A small cable housing on the cuff of a glove needs its upper half. It closes the housing, holds a circuit board down and clamps two cables. Datum: centre of the joint face, x toward the little finger.

- The lower half is 42 × 16.5 mm with 2.5 mm corners. Its open room is 28 × 13 mm, centred at x = -1, with walls going down at least 3 mm.
- The board's top is level with the joint face. It is centred at x = -2 and reaches y = ±7.2. Leads 1.2 mm thick lie on it.
- A 5.2 mm braid enters at minus x and a 5.5 mm cable leaves at plus x, both centred on the joint face. The lower half bites the braid at x = -18 with a 4.8 mm bore, and the cable at x = 15 and 18.5 with 4.7 mm.
- Screws: 2.2 × 6.5 mm, heads 4.2 mm wide and 1.8 mm high, at x = -18 and 17, y = ±5.2. The lower half is 5 mm deep.
- Sleeves brush over it. Quantity: 50 yearly.

The cover has to press in three places at once: on the board and on both cables. Its joint face does the first. The room inside is 13 mm wide and the board 14.4 mm, so the rim overlaps the board by 0.7 mm at each end.

For the cables it carries half-round channels with ribs that match those below. Drawn together, they close to 4.8 mm on the braid and 4.7 mm on the cable.

It is 4.4 mm high with a 1.2 mm roof, which leaves 3.2 mm over the board for the leads. Four pegs, 2 × 1.2 mm, reach 1.2 mm into the corners of the lower room with 0.3 mm of play, so the channels line up before the screws go in.

The screw heads sink into pockets 2 mm deep, and the top edge has a 0.5 mm radius, so sleeves slide over. The screws then reach 4.1 mm into the lower half. Printing in PA12 gives pegs, ribs and pockets in one piece without a mould.

CAD program (CadQuery, mm):

```python
"""Junction cover. z = 0 is its rim, which holds the board down. Its screws stand on both sides of each cable, and draw the ribs in."""

import cadquery as cq

LEAD_IN = 0.3
BRAID_D = 5.2
CABLE_D = 5.5
JUNCTION = (42, 16.5, 9.4)
JUNCTION_CORNER = 2.5
JUNCTION_SPLIT, JUNCTION_FLOOR = 5, 1.2  # the halves meet on the cables' axis
JUNCTION_ROOM, JUNCTION_MIDDLE = (28, 13), -1
GRIPS = [(-1, BRAID_D, 4.8, (-18,)), (1, CABLE_D, 4.7, (15, 18.5))]  # each end clamps its cable: side, cable, the bore of the ribs that bite it, and their x
GRIP_RIB = 1.2
JUNCTION_SCREWS = [(x, y) for x in (-18, 17) for y in (-5.2, 5.2)]
JUNCTION_HOLE = 2.6
JUNCTION_POCKET = (4.6, 2)
PEG = (2, 1.2, 1.2)  # one in each corner of the room locates the cover
PRINT_PLAY = 0.3


def cable_ways(z):
    """The two cable ways of the junction, whose axis lies at this height; the ribs that are left standing in them bite into the cables."""
    ways = cq.Workplane("XY")
    for side, cable, bite, ribs_at in GRIPS:
        end, inner, r = side * JUNCTION[0] / 2, JUNCTION_MIDDLE + side * JUNCTION_ROOM[0] / 2, (cable + PRINT_PLAY) / 2
        outline = [(end, 0), (end, r + 2 * LEAD_IN), (end - side * 2 * LEAD_IN, r), (inner, r), (inner, 0)]
        way = (
            cq.Workplane("XY", origin=(0, 0, z))
            .polyline(outline[::side])
            .close()
            .revolve(360, (0, 0, 0), (1, 0, 0))
        )
        for x in ribs_at:
            rib = (
                cq.Workplane("YZ", origin=(x - GRIP_RIB / 2, 0, z))
                .circle(bite / 2 + r)
                .circle(bite / 2)
                .extrude(GRIP_RIB)
            )
            way = way.cut(rib)
        ways = ways.add(way)
    return ways.combine()


high = JUNCTION[2] - JUNCTION_SPLIT
room = cq.Workplane("XY", origin=(JUNCTION_MIDDLE, 0, 0)).box(*JUNCTION_ROOM, 2 * (high - JUNCTION_FLOOR))
pegs = (
    cq.Workplane("XY", origin=(JUNCTION_MIDDLE, 0, -PEG[2]))
    .rarray(*(room - peg - 2 * PRINT_PLAY for room, peg in zip(JUNCTION_ROOM, PEG)), 2, 2)
    .box(*PEG[:2], high + PEG[2] - JUNCTION_FLOOR, centered=(True, True, False))
)
cover = (
    cq.Workplane("XY")
    .box(*JUNCTION[:2], high, centered=(True, True, False))
    .edges("|Z")
    .fillet(JUNCTION_CORNER)
    .faces(">Z")
    .edges()
    .fillet(0.5)
    .cut(room)
    .union(pegs)
    .cut(cable_ways(0))
    .faces(">Z")
    .workplane(origin=(0, 0, high))
    .pushPoints(JUNCTION_SCREWS)
    .cboreHole(JUNCTION_HOLE, *JUNCTION_POCKET)
)

result = cover
```
